- Function: holds the adjustable end of a balancing spring on an arm link of a bench microscope.
- Link: rectangular aluminium tube, wall 2 mm, 21 mm high inside, with a 6.4 mm hole in the face that carries the lug. A tool reaches the inside of the tube.
- Spring end: an M5 eyebolt, parallel to the link, its axis 10 mm above that face. Its nut, 8 mm across flats, pulls against the lug on the side away from the spring and sets the tension.
- Pull: up to 280 N, within 20 degrees of the eyebolt's line.
- Room: the neighbouring link comes within 24 mm of the face.
- Two per microscope, 4,000 a year.

A turned stud does this without welding on a thin tube. The body is 11 mm across and 17 mm high, which leaves 7 mm to the neighbouring link. A 5.3 mm cross hole, 10 mm up, takes the M5 eyebolt.

Below the shoulder an M6 thread goes through the wall to a lock nut inside the tube. The first 2 mm under the shoulder are relieved to 4.6 mm. That equals the wall, so the shoulder seats fully and the thread begins where the nut does.

The pull tries to tip the lug over the edge of its seat, 5.5 mm from the middle: 280 N x 10 / 5.5 = 510 N in the stud. On the relief's 16.6 mm² that is 31 MPa, on top of the tightening. Free-cutting steel is ample. It is blackened.

The eyebolt's nut bears on the round side of the body, along a line only. At 280 N I accept that.

The model, in CadQuery:

```python
"""Lug."""

import cadquery as cq

BOLT = 6
LUG_D = 11
LUG_H = 17
LUG_EYE = 10

lug = (
    cq.Workplane("XY", origin=(0, 0, -11))
    .circle(BOLT / 2)
    .extrude(9)
    .faces(">Z")
    .workplane()
    .circle(4.6 / 2)
    .extrude(2)
    .faces(">Z")
    .workplane()
    .circle(LUG_D / 2)
    .extrude(LUG_H)
    .faces("<Z or >Z")
    .edges()
    .chamfer(0.8)
)

eye = cq.Workplane("YZ", origin=(0, 0, LUG_EYE)).circle(5.3 / 2).extrude(LUG_D, both=True)

result = lug.cut(eye)
```
